- Removable side panel of a welding cart; it carries the cooler's controls and fans.
- Datum: x from the cart's front, z from the floor.
- Opening: x 420 to 1,330, z 215 (chassis top) to 694. Behind it a top rail reaches down to z = 666.5, with M5 threads at x = 432 and 1,318, z = 679. The cabinet floor starts 18 mm inside the outer face.
- Two fans: 146 mm openings at (879, 352) and (1,050, 352), each with two M4 screws on a 158 mm circle, on the 135° diagonal.
- Controller 104 x 44 at (824, 495). Keyed 22 mm switch at (625, 485): the cart's main switch, 400 V. Controller and fans run on 230 V.
- Earth: a bought M6 weld stud on the inner face at (1,300, 330), for a 6 mm² lead from the distribution box.
- Level tube at (694, 400), 100 mm to be seen. Drain cap, 36 mm, at (641, 261), stays on the tank.
- M5 inserts of tank and radiator: x = 545 and 1,199, z = 270 and 460.
- Fans weigh 0.9 kg each. Splashes, dust. 150 a year.

Nearly everything on this panel is a hole, so it is laser cut from 1.5 mm DC01 and then bent.

A flat sheet 906 mm long would drum under two fans. Inward flanges of 16 mm at both ends and along the foot stiffen it. The end flanges stop at z = 664.5, 2 mm below the top rail. The foot flange stands on the chassis, beside the floor's edge, and carries the weight, so the two upper M5 screws only hold the panel in. Short slots where a flange ends inside the blank keep the sheet from tearing.

A gap of 2 mm at both ends and the top lets it lift out after coating. The drain hole is 38 mm, so the panel passes over the 36 mm cap with the tank still full. Between the fan openings 25 mm of sheet remains. The level slot is 10 x 102 mm, and the controller's cut-out has 0.6 mm of play.

Mains units hang on this sheet, so it must be earthed. The earth stud is no part of the program below: it is welded on after bending and masked before coating, so that the lead's lug meets bare metal.

The part in CadQuery (millimetres):

```python
"""Cooler panel. Its x runs from the cart's front and its y up from the floor (the cart's z); its z points outward, with the outer face at 1.5."""

import math
import cadquery as cq

CLEAR = {2.5: 2.9, 3: 3.4, 4: 4.5, 5: 5.5, 6: 6.6, 8: 9, 10: 11}
BOLTS = 8
BOLT_START = 22.5
CART_L = 1370
CHASSIS_Z = 165
DECK_Z = 708
RAIL = 50
POST = 40
SKIN = 1.5
BAY = 420
GAP = 2
BEND_R = 1.5
SILL_Z = CHASSIS_Z + RAIL
TOP_Z = DECK_Z - SKIN
REAR_X = CART_L - POST
DECK_LIP = 14
DOOR_RELIEF = 4.5
PANEL_XS, PANEL_TOP, PANEL_FLANGE, END_FLANGE_TOP, FOOT_FLANGE_XS = (BAY + GAP, REAR_X - GAP), DECK_Z - DECK_LIP - GAP, 16, TOP_Z - POST - GAP, (BAY + 40, REAR_X - 40)
PANEL_SCREWS = ((BAY + 12, 679), (REAR_X - 12, 679))
COOLER_XS, COOLER_ZS = (545, 1199), (270, 460)
SWITCH_AT, DISPLAY_AT, LEVEL_AT, DRAIN_AT, FANS_AT = (625, 485), (824, 495), (694, 400), (641, 261), ((879, 352), (1050, 352))
DRAIN_CAP_D = 36
DISPLAY_CUT = (104, 44)
DISPLAY_PLAY = 0.6
LEVEL_SLOT = (10, 102)
FAN_BORE = 146
FAN_PCD = 158


def polar(r, angle):
    return r * math.cos(math.radians(angle)), r * math.sin(math.radians(angle))


def circle_of(pcd, count=BOLTS, start=BOLT_START):
    return [polar(pcd / 2, start + 360 * k / count) for k in range(count)]


def rounds(d, z0, z1, at=((0, 0),)):
    """Bosses or holes of diameter d from z0 to z1 over a plane."""
    return cq.Workplane("XY", origin=(0, 0, z0)).pushPoints(list(at)).circle(d / 2).extrude(z1 - z0)


def block(x0, x1, y0, y1, z0, z1):
    return cq.Workplane("XY", origin=(x0, y0, z0)).box(x1 - x0, y1 - y0, z1 - z0, centered=False)


def channel(width, legs, on):
    """Section of a sheet bent twice: its back lies along x from the origin, its legs stand toward +y."""
    corner = BEND_R + SKIN
    return (
        cq.Workplane(on)
        .moveTo(0, legs)
        .lineTo(0, corner)
        .tangentArcPoint((corner, -corner))
        .lineTo(width - corner, 0)
        .tangentArcPoint((corner, corner))
        .lineTo(width, legs)
        .lineTo(width - SKIN, legs)
        .lineTo(width - SKIN, corner)
        .tangentArcPoint((-BEND_R, -BEND_R))
        .lineTo(corner, SKIN)
        .tangentArcPoint((-BEND_R, BEND_R))
        .lineTo(SKIN, legs)
        .close()
    )


def panel_reliefs():
    """A slot at each end of a flange that ends inside the blank."""
    ends = (
        cq.Workplane("XY")
        .pushPoints([(x, END_FLANGE_TOP + SKIN / 2) for x in PANEL_XS])
        .slot2D(2 * DOOR_RELIEF, SKIN)
        .extrude(SKIN)
    )
    feet = (
        cq.Workplane("XY")
        .pushPoints([(x + side * SKIN / 2, SILL_Z) for x, side in zip(FOOT_FLANGE_XS, (-1, 1))])
        .slot2D(2 * DOOR_RELIEF, SKIN, 90)
        .extrude(SKIN)
    )
    return ends.union(feet)


def side_pan():
    """A side panel with its outer face on z = 0 and its flanges upward."""
    (x0, x1), (left, right), corner = PANEL_XS, FOOT_FLANGE_XS, BEND_R + SKIN
    foot = (
        channel(PANEL_TOP - SILL_Z, PANEL_FLANGE, cq.Plane((left, SILL_Z, 0), (0, 1, 0), (1, 0, 0)))
        .extrude(right - left)
        .intersect(block(left - 1, right + 1, SILL_Z - 1, SILL_Z + corner, -1, PANEL_FLANGE + 1))
    )
    top = block(x0, x1, END_FLANGE_TOP, PANEL_TOP, 0, SKIN).edges("|Z and >Y").fillet(2)
    return (
        channel(x1 - x0, PANEL_FLANGE, cq.Plane((x0, END_FLANGE_TOP, 0), (1, 0, 0), (0, -1, 0)))
        .extrude(END_FLANGE_TOP - SILL_Z)
        .union(top)
        .cut(block(left, right, SILL_Z, SILL_Z + corner, 0, SKIN))
        .union(foot)
        .cut(panel_reliefs())
        .cut(rounds(CLEAR[5], 0, SKIN, PANEL_SCREWS))
    )


def fan_screws():
    return [(x + u, z + v) for x, z in FANS_AT for u, v in circle_of(FAN_PCD, 2, 135)]


display = cq.Workplane("XY").moveTo(*DISPLAY_AT).rect(*(size + DISPLAY_PLAY for size in DISPLAY_CUT)).extrude(SKIN)
keyway = (
    cq.Workplane("XY", origin=(*SWITCH_AT, 0)).box(3.2, 12.85, SKIN, centered=(True, False, False))
)  # keyway of a 22 mm hole to IEC 60947-5-1
level = cq.Workplane("XY").moveTo(*LEVEL_AT).slot2D(*LEVEL_SLOT[::-1], 90).extrude(SKIN)

panel = side_pan().mirror("XY", (0, 0, SKIN / 2)).cut(display).cut(keyway).cut(level)
for d, at in ((FAN_BORE, FANS_AT), (CLEAR[4], fan_screws()), (CLEAR[5], [(x, z) for x in COOLER_XS for z in COOLER_ZS]), (22.5, [SWITCH_AT])):
    panel = panel.cut(rounds(d, 0, SKIN, at))
panel = panel.cut(rounds(DRAIN_CAP_D + 2, 0, SKIN, [DRAIN_AT]))  # the panel comes off over the shut drain

result = panel
```
